- Body of a vacuum gripper that lifts 30 kg cartons from above, and also its vacuum chamber, down to 0.75 bar below atmosphere.
- Must stay inside the smallest carton, 400 x 200 mm, with end plates and silencers on.
- Below: 18 suction cups, 41 mm across, on G1/8 stems with 24 mm hexagons and sealing rings.
- Inside: an ejector 72 wide, 24 high and 70 long, put in from one end with its end plate.
- Ends: flat plates with gaskets, four M4 screws each, 62 mm to each side of the middle, 13 and 43 mm below the top.
- Above: a mounting plate on four M5 T-slot nuts (slot 6) in a 92 mm square. Between them an M12 x 1 air union and an M8 x 1 cable socket, 8.5 and 10.5 mm to either side of the middle.
- Light, since it hangs at the end of a robot arm.
- 200 a year.

A long box with the same section throughout is an extrusion. 200 bodies use 200 × 0.28 = 56 m of profile, and the die gives chamber, walls and T-slots at once; milling from solid would throw most of the metal away. 6063 extrudes well into hollow shapes.

The section is 136 x 51 mm and the length 280. Three rows of six cups at 47 x 50 mm fill the width, and reach 5.5 mm past each end, under the end plates. The floor is 7 mm, which gives a G1/8 stem nearly eight turns. Over the 112 mm chamber the vacuum bends it with 0.075 × 112² / 8 / (7² / 6) = 14 MPa, so strength doesn't set it.

The roof is 6 mm in the middle, for union and socket. Under the two T-slots it drops, to keep 3 mm of metal below them and the chamber tight. The side walls are 12 mm thick, so the end plates' M4 threads fit in their middle. Each wall also has a slot along its outside, between those threads.

CAD program (CadQuery, mm):

```python
"""Gripper body."""

import cadquery as cq

PITCH = {2.5: 0.45, 3: 0.5, 4: 0.7, 5: 0.8, 6: 1, 8: 1.25, 10: 1.5, 12: 1.75, 14: 2}
CORE = {2.5: 2.05, 3: 2.5, 4: 3.3, 5: 4.2, 6: 5, 8: 6.8, 10: 8.5, 12: 10.2, 14: 12}
G18 = 9.73
UNION_M = 12
BODY_WIDTH, BODY_HEIGHT, BODY_LENGTH, BODY_ROUND = 136, 51, 280, 5
CHAMBER, CHAMBER_ROOF, CHAMBER_FLOOR = 112, 6, 7
SLOT_X, SLOT, SLOT_LIP, SLOT_ROOM, SLOT_DEPTH = 46, 6.2, 3, 11, 9.5  # slot 6 of aluminium profiles
SIDE_SLOT_Z, SIDE_SLOT, SIDE_LIP, SIDE_DEPTH = -28, 7, 2, 7
END_SCREW_X = 62
END_SCREW_Z = (-13, -43)
UNION_X = -8.5
TOOL_SOCKET_X = 10.5
TOOL_SOCKET_M = 8
CUP_ROWS, CUP_PITCH = (3, 6), (47, 50)


def holes(face, spots, diameter, depth):
    return face.pushPoints(spots).circle(diameter / 2).extrude(-depth)


def tapped(face, spots, m, depth):
    """Blind threads, drilled three pitches deeper."""
    threads = holes(face, spots, m, depth)
    return threads.union(holes(face, spots, CORE[m], depth + 3 * PITCH[m]))


END_SPOTS = [(side * END_SCREW_X, z) for side in (1, -1) for z in END_SCREW_Z]
CUP_SPOTS = [((i - (CUP_ROWS[0] - 1) / 2) * CUP_PITCH[0], (k - (CUP_ROWS[1] - 1) / 2) * CUP_PITCH[1]) for i in range(CUP_ROWS[0]) for k in range(CUP_ROWS[1])]


def chamber_points():
    x, step, low = CHAMBER / 2, SLOT_X - SLOT_ROOM / 2 - 3, CHAMBER_FLOOR - BODY_HEIGHT
    right = [(x, low), (x, -SLOT_DEPTH - 3), (step, -SLOT_DEPTH - 3), (step, -CHAMBER_ROOF)]
    return right + [(-x, z) for x, z in right[::-1]]


def far_end():
    return cq.Workplane("XY", origin=(0, 0, -BODY_LENGTH / 2))


def grooves(x, y, width, height):
    """A pair of grooves along the whole body."""
    return far_end().pushPoints([(x, y), (-x, y)]).rect(width, height).extrude(BODY_LENGTH)


def gripper_profile():
    """The gripper's section along its length, its top on y = 0."""
    outline = (
        cq.Workplane("XY", origin=(0, -BODY_HEIGHT / 2, 0))
        .box(BODY_WIDTH, BODY_HEIGHT, BODY_LENGTH)
        .edges("|Z and >Y").fillet(BODY_ROUND)
        .edges("|Z and <Y").fillet(1)
    )
    chamber = far_end().polyline(chamber_points()).close().extrude(BODY_LENGTH).edges("|Z").fillet(2)

    slot_mouths = grooves(SLOT_X, 0, SLOT, SLOT_LIP + SLOT_DEPTH)
    slot_rooms = grooves(SLOT_X, -(SLOT_LIP + SLOT_DEPTH) / 2, SLOT_ROOM, SLOT_DEPTH - SLOT_LIP).edges("|Z").fillet(0.5)
    side_mouths = grooves(BODY_WIDTH / 2, SIDE_SLOT_Z, 2 * SIDE_DEPTH - 1, SIDE_SLOT)
    side_rooms = (
        grooves((BODY_WIDTH - SIDE_LIP - SIDE_DEPTH) / 2, SIDE_SLOT_Z, SIDE_DEPTH - SIDE_LIP, SLOT_ROOM)
        .edges("|Z").fillet(0.5)
    )
    return outline.cut(chamber).cut(slot_mouths).cut(slot_rooms).cut(side_mouths).cut(side_rooms)


END_THREAD = 13


def make_gripper_body():
    """An extrusion along z, whose hollow is the vacuum chamber."""
    end_threads = tapped(cq.Workplane("XY", origin=(0, 0, BODY_LENGTH / 2)), END_SPOTS, 4, END_THREAD)
    bottom = cq.Workplane("XZ", origin=(0, -BODY_HEIGHT, 0))
    top = cq.Workplane("ZX")
    return (
        gripper_profile()
        .cut(end_threads)
        .cut(end_threads.mirror("XY"))
        .cut(holes(bottom, CUP_SPOTS, G18, CHAMBER_FLOOR + 1))
        .cut(holes(top, [(0, UNION_X)], UNION_M, CHAMBER_ROOF + 1))
        .cut(holes(top, [(0, TOOL_SOCKET_X)], TOOL_SOCKET_M, CHAMBER_ROOF + 1))
    )


result = make_gripper_body()
```
